Two batteries, each 181 x 77 x 167 mm and 2.8 kg, stand upright with their long sides together on the 3 mm aluminium floor of a welded robot hull, and their feet must be kept from sliding when a wheel hits a kerb (about 2.2 g sideways). From the middle of the pair, the batteries' centres lie 38.6 mm to either side; foam under them squeezes to 7 mm, and foam strips 12 mm high and 140 mm long, squeezed to 3.5 mm, line all four sides. Motors leave 91 mm of room each way across the pair, the hull's inner walls 128 mm the other way; a clamp holds the tops, and 25 hulls are built a year.

A shallow pan holds both batteries at once. The pair with its side foam measures 188 x 161.2 mm, which is the inside; with 2 mm sheet the outside is 192 x 165.2, so it reaches 82.6 mm toward the motors, within the 91 allowed.

It is laser cut from 5052 and four lips are folded up, with no tooling. Being aluminium like the hull's floor, it can be welded down, without screw holes through a floor that must stay tight.

The lips are 18 mm high. The batteries stand on 7 mm of foam over the 2 mm base, so the lips overlap them by 9 mm, and the 12 mm foam strips fit inside. A kerb strike pushes 5.6 x 9.81 x 2.2 = 121 N on one lip, which bends it at roughly 12 MPa.

Each corner is cut back 5 mm, so that the folds do not run into each other.

The part in CadQuery (millimetres):

```python
"""Battery tray."""

import cadquery as cq

THIN = 2
WALL = 3
THICK = 4
BEND_R = {THIN: 2, WALL: 4, THICK: 5}


def pairs(x, y):
    return [(i * x, j * y) for j in (-1, 1) for i in (-1, 1)]


BATTERY = (181, 77, 167)
BATTERY_Y = 38.6
LIP_PAD_SQUEEZED = 3.5
PAN_INSIDE = (BATTERY[0] + 2 * LIP_PAD_SQUEEZED, 2 * BATTERY_Y + BATTERY[1] + 2 * LIP_PAD_SQUEEZED)
PAN, PAN_HEIGHT = [size + 2 * THIN for size in PAN_INSIDE], 18

x, y, fold = PAN[0] / 2, PAN[1] / 2, THIN + BEND_R[THIN]

inside = cq.Workplane("XY", origin=(0, 0, THIN)).rect(*PAN_INSIDE).extrude(PAN_HEIGHT)
# corner reliefs
reliefs = (
    cq.Workplane("XY")
    .pushPoints(pairs(x, y))
    .rect(2 * (fold + 1), 2 * (fold + 1))
    .extrude(PAN_HEIGHT)
)

tray = cq.Workplane("XY").rect(*PAN).extrude(PAN_HEIGHT).cut(inside).cut(reliefs)
tray = tray.edges("<Z").filter(lambda e: e.Length() > y).fillet(fold)
tray = (
    tray.edges()
    .filter(lambda e: e.Length() > y and abs(e.Center().z - THIN) < 0.01)
    .fillet(BEND_R[THIN])
)

result = tray
```
